A pipetting machine dips 96 tips at once into small reaction tubes. Design the rack that presents them, 120 a year.

- Tubes: 0.2 ml, tapered, made to hang in 6 mm bores 20 mm deep; 12 x 8 positions at 9 mm pitch, centred on the rack.
- Tray nest: 128.4 x 86.1 mm, 3 mm deep. The rack's foot follows the microplate standard, 127.76 x 85.48 mm, and must drop in without forcing.
- Height: no more than 60 mm above the nest's floor.
- The tray carries three pieces of labware, 1.5 kg together; this one may take 0.8 kg.
- It is lifted out by hand, full, from above; in the middle station neighbours stand close at both short ends.
- The tray accelerates at 7 m/s²; the rack must not tip.
- Spills, ethanol wiping.

Ninety-six tubes must stand where the tips come down, so the holes are drilled in one set-up with the outline, from solid 6061. Anodising takes the wiping. At 120 a year a mould has no case. When the tray starts, the nest's walls keep the rack from sliding and its low, wide shape keeps it from tipping; weight doesn't help, since the inertia force grows with it. The centre of mass lies about 13 mm up and 43 mm in from the long sides, so even across its width the rack tips only at 9.81 x 43 / 13 = 32 m/s², against 7.

The foot has the standard footprint and is 3 mm high, the nest's depth. Above it the body steps in to 125 x 82 mm, clear of the nest's edge. Total height is 27.5 mm: 20 mm holes over a 7.5 mm floor. The block weighs about 0.6 kg.

Holes are 6 mm wide with 3 mm webs. Because neighbours can block the short ends, the finger grips are in the long sides: arcs of 20 mm radius, 5.5 mm deep and about 28 mm wide at the edge. They leave 1.4 mm to the nearest holes, so they can't go deeper.

CAD program (CadQuery, mm):

```python
"""Tube block."""

import cadquery as cq


def grid(xs, ys):
    return [(x, y) for x in xs for y in ys]


def both(size, about=0):
    return about - size, about + size


def row(count, pitch, about=0):
    return [about + (k - (count - 1) / 2) * pitch for k in range(count)]


WELL_PITCH = 9
CHANNELS = grid(row(12, WELL_PITCH), row(8, WELL_PITCH))
PLATE_L, PLATE_W, PLATE_R = 127.76, 85.48, 3.2
NEST_DEEP = 3
TUBE_BLOCK_L, TUBE_BLOCK_W, TUBE_BLOCK_H, TUBE_BLOCK_NOTCH = 125, 82, 27.5, (20, 5.5)
TUBE_D, TUBE_DEEP = 6, 20  # for 0.2 ml tubes


def top_at(z):
    return cq.Workplane("XY", origin=(0, 0, z))


block = (
    top_at(NEST_DEEP)
    .rect(TUBE_BLOCK_L, TUBE_BLOCK_W)
    .extrude(TUBE_BLOCK_H - NEST_DEEP)
    .edges("|Z")
    .fillet(PLATE_R)
)
radius, depth = TUBE_BLOCK_NOTCH
grips = (  # finger grips
    top_at(NEST_DEEP)
    .pushPoints(grid([0], both(TUBE_BLOCK_W / 2 + radius - depth)))
    .circle(radius)
    .extrude(TUBE_BLOCK_H - NEST_DEEP)
)
plate = (
    cq.Workplane("XY")
    .rect(PLATE_L, PLATE_W)
    .extrude(NEST_DEEP)
    .edges("|Z")
    .fillet(PLATE_R)
)
rack = (
    plate.union(block.cut(grips))
    .faces(">Z")
    .workplane(origin=(0, 0, TUBE_BLOCK_H))
    .pushPoints(CHANNELS)
    .hole(TUBE_D, TUBE_DEEP)
)

result = rack
```
